The copper contact jaws in our plug lose pressure when they are warm, so each gets a spring behind it. There are eight in a box, 16,000 a year.

Take the jaw's M8 bolt and the flat back of its tail as datum. The jaw is 30 mm wide. Its tail ends 12 mm behind the bolt and stays flat to 15 mm in front. The back then rises nearly 3 mm to a hump at 34 mm, and falls at 6° until the mouth flares at 67 mm. The bolt's head, 13 mm across flats, clamps the stack.

With a 6 mm bar in the plug, the spring must press on the jaw with 80 N, about 60 mm from the bolt. Errors in bar and jaw move that point by up to 0.5 mm, and the force should hardly notice. The housing leaves 32 mm of width and 9 mm above the tail.

A long, thin leaf gives 80 N that barely changes with position. I stamp it from hard 301 strip, 1.2 mm thick and 26 wide, in a progressive die, which 16,000 a year justify. Stainless strip needs no plating.

The tail lies on the jaw's tail under the same M8 bolt, through an 8.5 mm hole. From there the leaf arches about 2 mm clear over the jaw's hump, so it touches only at its end. The last 6 mm slope at 6° like the jaw's back and press flat on it.

Stiffness is about 3 x 190,000 x 3.7 / 54³ = 13 N/mm, so an error of 0.5 mm costs some 7 N. The stress is highest at the edge of the bolt's head: 80 x 54 / 6.2 = 700 MPa, which asks for hard-rolled strip.

The shape shown is the fitted one. The die bends the hump further, and that is the preload.

The part in OpenSCAD (millimetres):

```openscad
// Jaw spring. Bolted over the jaw's tail. Its pad presses on the jaw's back with 80 N; on a bar the contact has 110 N.
// The origin is 40 in front of the bolt (+y, toward the mouth) and 5.5 below the flat back of the jaw's tail, at the bar's mid-thickness.

$fn = 96;

BAR_T = 6;
JAW_T = 2.5;
JAW_BOLT = 40;
JAW_LAP = 12;
LEAF_T = 1.2;
LEAF_W = 26;
LEAF_BEND = 5;
JAW_HUMP = -6;
JAW_NIP = [27, 2.3];
JAW_SLOPE = 6;
BEND_STEPS = 8;

function toward(point, length, angle) = point + length * [cos(angle), sin(angle)];

function heading(a, b) = atan2(b[1] - a[1], b[0] - a[0]);

// Arc at corner b of the path a, b, c, shifted left by d; the bend's inside radius is r.
function bend(a, b, c, d, t, r) =
    let (
        from = heading(a, b),
        to = heading(b, c),
        side = sign(to - from),
        radius = r + (side > 0 ? t : 0),
        centre = toward(b, radius / cos((to - from) / 2), (from + to) / 2 + 90 * side)
    )
    [for (i = [0 : BEND_STEPS])
        toward(centre, radius - side * d, from + (to - from) * i / BEND_STEPS - 90 * side)];

// The path through points with its bends, shifted left by d.
function face(points, d, t, r) =
    let (n = len(points))
    concat(
        [toward(points[0], d, heading(points[0], points[1]) + 90)],
        [for (i = [1 : n - 2]) each bend(points[i - 1], points[i], points[i + 1], d, t, r)],
        [toward(points[n - 1], d, heading(points[n - 2], points[n - 1]) + 90)]
    );

// Section of a sheet that lies left of the line through points, with bends of inside radius r.
module bent(points, t, r) {
    left = face(points, t, t, r);
    polygon(concat(
        face(points, 0, t, r),
        [for (i = [len(left) - 1 : -1 : 0]) left[i]]
    ));
}

module holes(d, places, reach = 12) {
    for (place = places)
        translate(place)
            cylinder(d = d, h = 2 * reach, center = true);
}

tail = BAR_T / 2 + JAW_T;
tip = toward(toward(JAW_NIP, JAW_T, 90 - JAW_SLOPE), -3, -JAW_SLOPE);
line = [
    [-JAW_BOLT - JAW_LAP, tail],
    [JAW_LAP + 1 - JAW_BOLT, tail],
    [JAW_HUMP + 2, tail + 5],
    toward(tip, -6, -JAW_SLOPE),
    tip
];

module spring() {
    difference() {
        rotate([90, 0, 90])
            linear_extrude(height = LEAF_W, center = true)
                bent(line, LEAF_T, LEAF_BEND);
        holes(8.5, [[0, -JAW_BOLT, 0]]);
    }
}

spring();
```
